A drive board in a sealed robot joint must pass its heat to the cast housing. This part lies under the board, with a soft pad between, and also carries the brake's solenoid. Datum: the joint's axis; angles from the housing's neck.

- Housing posts with M3 threads at radius 52 mm: 45°, 110°, 250°, 315°.
- Board: radius 60 mm, cut straight at 55 mm toward the neck, where wires pass.
- Cap pillars' sleeves begin at radius 63 mm.
- An encoder hub, Ø36 mm, turns in this part's plane.
- Soldered pins stick down under a motor socket (radius 49 mm, 0°, 19 mm wide) and two power sockets (radius 38 mm, 76° and 284°).
- Solenoid: M8 × 0.75 stud, 3 mm long, at radius 35.8 mm, 180°; it pushes with 3.7 N.
- 400 a year.

The more of the board it touches, the better it cools, so it takes the board's own outline and is opened only where something must pass. The hub gets a 37.6 mm hole, 0.8 mm clear all round. The power sockets' pins get 8 × 12 mm windows. The motor socket sits so near the straight edge that its opening, 23 mm wide, runs out through it.

6061 conducts well and takes a thread. At 3 mm thick it gives the solenoid's fine M8 thread four turns, plenty for 3.7 N, and matches the stud's length, so the stud ends flush below. Four 3.4 mm holes let the board's screws clamp the whole stack to the posts, which carry the heat into the casting.

The blank is laser cut, the one thread is tapped, and it is anodised.

CAD program (OpenSCAD, mm):

```openscad
// Large cooling plate.

$fn = 96;

eps = 0.2;

BOARD_SCREW_CLEARANCE = 3.4;
CAP_POST_R = 5.4;
POST_ANGLES = [45, 110, 250, 315];
HUB_R = 18;
PLATE = 3;
SOLENOID_THREAD = 8;
ROD_OFFSET = 1.8;

radius = 75.5;
cap_angles = [30, 90, 150, 210, 270, 330];
wall = 4.5;
stator_r = 50;
brake_r = 34;
board_r = 60;
board_flat = 55;
plug_r = 38;
motor_plug = 19;

sleeve_r = stator_r + wall;
cap_circle_r = radius - 7;
post_circle_r = sleeve_r - 2.5;
solenoid_r = brake_r + ROD_OFFSET;

// Where the sockets stand on a drive board: radius and angle.
motor_socket = [board_flat - 6, 0];
neck_power = [plug_r, 76];
axle_power = [plug_r, 284];

module polar(radius, angle) {
    rotate(angle) translate([radius, 0]) children();
}

module rounded_rectangle(size, r) {
    offset(r = r) square([size[0] - 2 * r, size[1] - 2 * r], center = true);
}

// Ears that run from each cap screw out through the wall.
module lugs(r) {
    for (angle = cap_angles)
        hull()
            for (along = [0, 12])
                polar(cap_circle_r + along, angle) circle(r);
}

// The outline that board, pad and cooling plate share: it clears the cap's posts and the wires from the neck.
module deck() {
    difference() {
        circle(board_r, $fn = 288);
        translate([board_flat, -radius]) square([radius, 2 * radius]);
        lugs(CAP_POST_R + 0.6);
        for (angle = POST_ANGLES)
            polar(post_circle_r, angle) circle(d = BOARD_SCREW_CLEARANCE);
    }
}

// The deck, opened for the encoder ring and under the sockets' pins.
module plate_face() {
    difference() {
        deck();
        circle(HUB_R + 0.8, $fn = 192);
        translate([motor_socket[0] + 4, 0])
            rounded_rectangle([15, motor_plug + 4], 2);
        for (plug = [neck_power, axle_power])
            polar(plug[0], plug[1]) rounded_rectangle([8, 12], 2);
    }
}

// The solenoid's thread runs right through the plate.
module cooling_plate_holes() {
    translate([-solenoid_r, 0, -eps])
        cylinder(d = SOLENOID_THREAD, h = PLATE + 2 * eps);
}

difference() {
    linear_extrude(PLATE) plate_face();
    cooling_plate_holes();
}
```
